A drone's left wing panel needs its lower skin, 60 a year. From the root's leading edge, x runs aft and y outboard. The root chord is 460 mm; at y = 1586 a tip joins on, with its leading edge at x = 220 and a chord of 284 mm. The upper skin meets this one on the chord plane, and rigid foam fills the space between. A boom hangs below at y = 490: two hangers, 12 mm along x, enter at x = 117 and 374. Where they pass the skin, the front one is 36 mm across at its shoulders and the rear one 19 mm. Its connector, 42 x 11 mm, enters at x = 239, y = 469 with 9 mm leads beside it, and is then held in rubber, 2 mm thick or more. The aileron is hinged 100 mm ahead of the trailing edge, from y = 842 to 1584, and a 76 x 72 mm servo cover lies flush at x = 333, y = 1195. The wing sees 3 g gusts on a 50 kg aircraft, and rain.

With foam behind it, the skin only has to hold the wing's shape and spread the air load, so 0.85 mm of formed ABS is enough. A hollow tool gives the outside its shape. The half is less than 25 mm deep, so the sheet stretches little.

All openings are routed after forming. Each hanger gets 16 x 40 mm, which leaves 2 mm fore and aft. Sideways the front hanger's shoulders have 2 mm on each side, and the rear hanger has 10.5 mm, room to reach in. The connector's opening is 46 x 21 mm: 10 mm of its width lets the leads in beside the connector, and the rubber then fills the gap. The servo cover has a 0.5 mm gap all round. At the aileron the skin ends 1 mm ahead of the hinge line, and the bay runs out to the tip. Root and tip ends stop 0.3 mm short of their neighbours.

CAD program (CadQuery, mm):

```python
"""Left lower skin. The root's leading edge lies at x = -177, y = -220, z = 431; x runs aft, and outboard is -y."""

import math
import cadquery as cq

WING_Z = 431
ROOT_Y, TIP_Y = 220, 1806       # where the wing panel meets the pod and the tip
ROOT_NOSE, ROOT_CHORD = -177, 460
TIP_NOSE, TIP_CHORD = 43, 284
THICK, CAMBER = 0.13, 0.018     # aerofoil
BOOM_Y = 710
SKIN = 0.85
BOND = 0.1
RIM = 0.09                      # each half of a shell stops this short of the parting, for the glue
SEAM, BUTT = 0.5, 0.3           # gap round hatches and covers, and at the end of a skin
BOX_WALL = 0.8
CONDUIT_X = 62
FLOAT = 2
BOLT_X = (-60, 197)
BRACKET = 12
AILERON_Y = 1060
SWEEP = math.degrees(math.atan2(TIP_NOSE + TIP_CHORD - ROOT_NOSE - ROOT_CHORD, TIP_Y - ROOT_Y))
SPINE = (30, 1.5)
SPINE_SIDE = SPINE[0] / 2 + BOND
PYLON_PLUG = (42, 11)
PYLON_Y = BOOM_Y - SPINE_SIDE - PYLON_PLUG[1] / 2
AILERON_CHORD = 100
HINGE_GAP = 1
COVER = (76, 72)
COVER_AHEAD = 60                # from the hinge to the cover's middle
ARM_Y = 19.5


def foil(u, chord):
    """Height of the aerofoil's lower surface from its chord, at share u of the chord."""
    half = 5 * THICK * (0.2969 * math.sqrt(u) - 0.126 * u - 0.3516 * u ** 2 + 0.2843 * u ** 3 - 0.1036 * u ** 4) * (1 - u * u / 4)
    return -(half * chord + 0.6 * u) + 4 * CAMBER * u * (1 - u) * chord


def foil_points(chord, wall=0):
    """Points along the lower surface from the nose, a wall's thickness inside it."""
    out = []
    for u in ((k / 16) ** 2 for k in range(17)):
        a, b = max(u - 1e-9, 0), min(u + 1e-9, 1)
        lean = math.atan2(foil(b, chord) - foil(a, chord), (b - a) * chord)
        out.append((u * chord - wall * math.sin(lean), foil(u, chord) + wall * math.cos(lean)))
    return out


def station(y):
    """Leading edge and chord of the wing at y."""
    share = (y - ROOT_Y) / (TIP_Y - ROOT_Y)
    return ROOT_NOSE + (TIP_NOSE - ROOT_NOSE) * share, ROOT_CHORD + (TIP_CHORD - ROOT_CHORD) * share


def section(y, wall=0):
    """The lower half of the wing's section at y: a spline, closed beyond the parting."""
    nose, chord = station(y)
    row = [cq.Vector(nose + x, y, WING_Z + z + 0.2 * (k == 0)) for k, (x, z) in enumerate(foil_points(chord, wall))]
    rise = cq.Vector(0, 0, 6 if wall else 4)
    corners = [row[-1], row[-1] + rise, row[0] + rise, row[0]]
    return cq.Wire.assembleEdges([
        cq.Edge.makeSpline(row, parameters=list(range(len(row)))),
        *(cq.Edge.makeLine(a, b) for a, b in zip(corners, corners[1:])),
    ])


def panel_body(wall=0):
    """The lower half of the wing, longer than its skin; with a wall, the room inside it."""
    past = 22 if wall else 20
    start, end = ROOT_Y - past, TIP_Y + past
    wires = [section(start + (end - start) * i / 4, wall) for i in range(5)]
    return cq.Workplane(obj=cq.Solid.makeLoft(wires))


def plan():
    """The plane from which openings are cut up through the skin."""
    return cq.Workplane("XY", origin=(0, 0, WING_Z - 50))


def window(x, y, radius):
    """A cutter between limits, with round corners."""
    return (
        plan()
        .center((x[0] + x[1]) / 2, (y[0] + y[1]) / 2)
        .rect(x[1] - x[0], y[1] - y[0])
        .extrude(100)
        .edges("|Z")
        .fillet(radius)
    )


HINGE_Y = (AILERON_Y + TIP_Y) / 2
HINGE_X = sum(station(HINGE_Y)) - AILERON_CHORD


def web_x(y):
    """The rear face of the wing's hinge web at y."""
    return HINGE_X + (y - HINGE_Y) * math.tan(math.radians(SWEEP)) - HINGE_GAP


# The right skin, between the pod and the tip
slab = (
    cq.Workplane("XY")
    .box(6000, TIP_Y - ROOT_Y - 2 * BUTT, 60 - RIM, centered=(True, False, False))
    .translate((0, ROOT_Y + BUTT, WING_Z - 60))
)
skin = panel_body().intersect(slab).cut(panel_body(SKIN))

# Aileron bay
bay = (
    plan()
    .polyline([(web_x(AILERON_Y), AILERON_Y), (400, AILERON_Y - 5), (400, TIP_Y + 20), (web_x(TIP_Y + 20), TIP_Y + 20)])
    .close()
    .extrude(100)
    .edges("|Z")
    .fillet(2)
)
skin = skin.cut(bay)

# Openings for the boom bolts' hangers
for x in BOLT_X:
    skin = skin.cut(window((x - 8, x + 8), (BOOM_Y - 20, BOOM_Y + 20), 3))

# The opening for the boom's connector, which passes it with its leads beside it
WELL_Y = PYLON_Y - PYLON_PLUG[1] / 2 - FLOAT, BOOM_Y - BRACKET / 2 - BOND - BOX_WALL
half = PYLON_PLUG[0] / 2 + FLOAT
skin = skin.cut(window((CONDUIT_X - half, CONDUIT_X + half), WELL_Y, 3))

# The opening for the aileron's servo cover, square to the hinge
cover_x, cover_y = COVER[0] / 2 + SEAM, COVER[1] / 2 + SEAM
cover_opening = (
    window((-COVER_AHEAD - cover_x, -COVER_AHEAD + cover_x), (-ARM_Y - cover_y, -ARM_Y + cover_y), 3 + SEAM)
    .rotate((0, 0, 0), (0, 0, 1), -SWEEP)
    .translate((HINGE_X, HINGE_Y, 0))
)
skin = skin.cut(cover_opening)

result = skin.mirror("XZ")
```
